The edge guard of a work deck is a light frame of two long 25 mm square bars, 310 mm apart face to face, with a 1 mm perforated sheet on one side, and it stands up from a hinge beyond the lower bar. This piece is the upright between the bars, one at each end and one in the middle; at the ends a hinge plate also lies against its outer face. A person may lean on the top bar with 500 N at any point, and the guard is folded by hand, so weight counts; with six per machine, 1,200 are needed a year for outdoor use.

Leaning on one end of the top bar loads a single upright. The lever from the bar's middle to the foot of the upright is 310 + 12.5 = 322 mm, so the moment is 161 N m.

A 25 × 25 × 1.5 mm tube has a section modulus of about 1,000 mm³ and sees 160 MPa, against 235 MPa for mild steel S235. That is enough for a lean, and the thin wall keeps the guard light to lift.

The 25 mm size makes the upright flush with both bars. The sheet lies flat across all three and can be welded along each, and the hinge plate finds one plane at the end of the frame.

The tube is sawn square to 310 mm and needs no holes. It is coated once the frame is welded.

The model, in build123d:

```python
"""Flap rib."""

from build123d import *

BAR = (25, 25, 1.5)
PANEL_ZS = (73, 450)
FLAP_LOW = 90


def box_section(size):
    w, h, wall = size
    with BuildSketch() as section:
        RectangleRounded(w, h, 1.5 * wall)
        RectangleRounded(w - 2 * wall, h - 2 * wall, 0.5 * wall, mode=Mode.SUBTRACT)
    return section.sketch


FLAP_H = PANEL_ZS[1] - FLAP_LOW
FLAP_RIB_L = FLAP_H - 2 * BAR[0]
size = BAR
length = FLAP_RIB_L
holes = ()
through = True

with BuildPart() as tube:
    extrude(box_section(size), amount=length)
    for d, z in holes:
        with BuildSketch(Plane.YZ):
            with Locations((0, z)):
                Circle(d / 2)
        extrude(amount=size[0], both=through, mode=Mode.SUBTRACT)

result = tube.part
```
